- Spacer and joint in a robot built from blocks. Four tie motor housings to girders, one stiffens a tower, and one tops a sliding carriage.
- Datum: centre of the lower face.
- Below: a rib or stud, 4.1 to 4.2 mm thick, centred 2.2 mm off its own face and cut flat 2.9 mm off it, on a neck 2.8 mm wide, runs across the plate's middle.
- Above: two studs of the same section, 7.5 mm to each side of the middle, slide in parallel to the lower rib.
- The two neighbours' faces are 5 mm apart.
- On the carriage a lever lifts the plate with 0.3 N from below, about 11 mm from the middle. The block underneath covers only 7.5 mm.
- Chassis load: about 25 N pulling on one stud.
- Taken apart by hand, often.
- 60,000 a year.

Only 5 mm of thickness has to hold grooves on both faces. A full round groove would be 4.25 mm deep and leave 0.75 mm, so all three are flattened at 3 mm, which leaves 2 mm. The upper pair sits 7.5 mm off the middle and the lower one on it, so there is 3.4 mm of plastic between neighbouring grooves and they never meet.

The plate is 30 mm long and 15 mm wide. That puts 7.5 mm of material outside the centre of each upper groove, and gives the lever an end that overhangs the carriage block by 7.5 mm.

All grooves run the same way, right through. Two slides with straight bars can therefore form them, meeting in the middle. ABS, injection moulded, is stiff enough and holds the groove size that the friction fit needs. The groove's lips under the 25 N pull remain to be tested.

The part in build123d (millimetres):

```python
"""Cross plate. Two cross grooves above, one below."""

from functools import cache
from build123d import *

GRID, HALF, LONG, THIN = 15, 7.5, 30, 5
EDGE = 0.2  # broken edges
GROOVE_D, GROOVE_AT, GROOVE_SLOT = 4.1, 2.2, 3  # round undercut, its centre under the face, its mouth
FLAT = 3
Y = Vector(0, 1, 0)
Z = Vector(0, 0, 1)
UP = (Align.CENTER, Align.CENTER, Align.MIN)


def on(origin, normal, along):
    """A place on a face: z is its normal, y the way that a groove or rib runs."""
    return Plane(origin, x_dir=along.cross(normal), z_dir=normal).location


@cache
def groove(length, depth=FLAT):
    """The room of a groove along y, under the face z = 0."""
    with BuildPart() as room:
        with BuildSketch(Plane.XZ):
            with Locations((0, -GROOVE_AT)):
                Circle(GROOVE_D / 2)
            Rectangle(GROOVE_SLOT, GROOVE_AT, align=(Align.CENTER, Align.MAX))
            Rectangle(GRID, 2 * depth, mode=Mode.INTERSECT)
        extrude(amount=length / 2, both=True)
    return room.part


with BuildPart() as plate:
    Box(LONG, GRID, THIN, align=UP)
    chamfer(plate.edges(), EDGE)
    with Locations((-HALF, 0, THIN), (HALF, 0, THIN), on((0, 0, 0), -Z, Y)):
        add(groove(GRID), mode=Mode.SUBTRACT)

result = plate.part
```
